- Closes the top, sloping console and rear of a therapy robot's control cabinet.
- Datum: cabinet front face, deck and centre plane; mm.
- Welded side walls: 457 apart inside. Their edges run level at 1,164 high to 263 back, slope down at 45° to 510 back, then drop to the deck. Outside corner radii are 36 above and 16 below. The front wall is 1.5 thick, with 22.5 inside corner radii.
- Screen stand on top: M5 at 161 and 205 back, ±35 across; lead through a 30 grommet at 151 back. Screen and stand weigh 2.9 kg, above a separate stiffening channel.
- Console, (down the slope from its upper corner, right): 22 mm stop button (95, −120); 16 mm buttons (132, 120), (160, 60), (203, −120), (250, −30), (250, 30).
- Rear service door: 360 × 830, corner radius 20, centred 469 high.
- 50 a year, indoor clinic use.

Three faces meet along two parallel lines, so one strip with two 45° bends replaces three panels and two visible seams. I use 1.5 mm DC01 steel, which bends cleanly and welds to the side walls. The screen's load goes into the channel below, so the sheet need not be thicker.

The strip is 457 mm wide and lies between the walls. Its front corners are rounded 22.5 mm to follow the wall's inside bend. The bends have 36 and 16 mm outside radii, to match the side profiles.

All openings are laser-cut before bending. The nearest, the door's upper edge, stays about 25 mm from a bend, so none is pulled out of shape. The door opening is 362 × 832 mm, which leaves a 1 mm seam all round. Panel holes are 22.3 mm for the stop and 16.2 mm for the buttons. Powder coat follows welding.

The part in CadQuery (millimetres):

```python
"""Cabinet back. Top, console and back in one strip, welded between the sides.

x runs to the rear and z up from the floor: the cabinet's front face is at x = 100, and the deck at z = 161.
"""

from math import radians, tan
import cadquery as cq


def corners(length, width, x=0, y=0):
    return [(x + i * length / 2, y + j * width / 2) for i in (-1, 1) for j in (-1, 1)]


CLEARANCE = {2.5: 2.9, 3: 3.4, 4: 4.5, 5: 5.5, 6: 6.6, 8: 9, 10: 11}
GROMMET_HOLE = 30
SKIN = 1.5
TUBE = 60
TUBE_Z = 128
DECK_T = 3
DECK_Z = TUBE_Z + TUBE / 2 + DECK_T
CAB_FRONT, CAB_REAR, CAB_TOP, CAB_CORNER_R = 100, 610, 1325, 24
CAB_Y = 230
CONSOLE_X, CONSOLE_R, CONSOLE_FOOT_R = 363, 36, 16
CONSOLE_FOOT_Z = CAB_TOP - (CAB_REAR - CONSOLE_X)  # the console slopes at 45 degrees
PANEL_R = 20
PANEL_SEAM = 1
DOOR, DOOR_Z = (360, 830), 630  # in the cabinet's back
STOP_AT, STOP_HOLE, BUTTON_HOLE = (95, -120), 22.3, 16.2  # down the console and across it; IEC 60947 panel holes
BUTTONS_AT = {"reset": (132, 120), "power": (160, 60), "pause": (203, -120), "up": (250, -30), "down": (250, 30)}
STAND_X = 273
STAND_SCREWS = corners(44, 70, 10)
STAND_CABLE_AT = (-22, 0)

CONSOLE = cq.Workplane(cq.Plane((CONSOLE_X, 0, CAB_TOP), (1, 0, -1), (1, 0, 1)))
DOOR_FACE = cq.Workplane("YZ", origin=(CAB_REAR, 0, DOOR_Z))
STAND = cq.Workplane("XY", origin=(STAND_X, 0, CAB_TOP))

# the bent sheet: the outer corners, then the inner ones
miter = SKIN * tan(radians(45 / 2))
foot, head = (CAB_REAR, CONSOLE_FOOT_Z), (CONSOLE_X, CAB_TOP)
inner_foot, inner_head = (CAB_REAR - SKIN, CONSOLE_FOOT_Z - miter), (CONSOLE_X - miter, CAB_TOP - SKIN)
back = (
    cq.Workplane("XZ")
    .polyline([
        (CAB_REAR, DECK_Z), foot, head, (CAB_FRONT, CAB_TOP),
        (CAB_FRONT, CAB_TOP - SKIN), inner_head, inner_foot, (CAB_REAR - SKIN, DECK_Z),
    ])
    .close()
    .extrude(CAB_Y, both=True)
)
for (x, z), radius in [
    (inner_foot, CONSOLE_FOOT_R - SKIN),
    (inner_head, CONSOLE_R - SKIN),
    (foot, CONSOLE_FOOT_R),
    (head, CONSOLE_R),
]:
    back = back.edges(cq.selectors.NearestToPointSelector((x, 0, z))).fillet(radius)

# trimmed to fit between the sides and behind the front
plan = (
    cq.Workplane("XY", origin=(CAB_FRONT + SKIN, 0, 0))
    .box(CAB_REAR + 1 - CAB_FRONT - SKIN, 2 * (CAB_Y - SKIN), CAB_TOP + 1, centered=(False, True, False))
    .edges("|Z and <X")
    .fillet(CAB_CORNER_R - SKIN)
)
back = back.intersect(plan)

back = back.copyWorkplane(CONSOLE).pushPoints([STOP_AT]).hole(STOP_HOLE, SKIN)
back = back.copyWorkplane(CONSOLE).pushPoints(list(BUTTONS_AT.values())).hole(BUTTON_HOLE, SKIN)

door = (
    DOOR_FACE.rect(DOOR[0] + 2 * PANEL_SEAM, DOOR[1] + 2 * PANEL_SEAM)
    .extrude(-SKIN)
    .edges("|X")
    .fillet(PANEL_R + PANEL_SEAM)
)
back = back.cut(door)

back = back.copyWorkplane(STAND).pushPoints(STAND_SCREWS).hole(CLEARANCE[5], SKIN)
back = back.copyWorkplane(STAND).pushPoints([STAND_CABLE_AT]).hole(GROMMET_HOLE, SKIN)  # passes the plug of the screen's lead

result = back
```
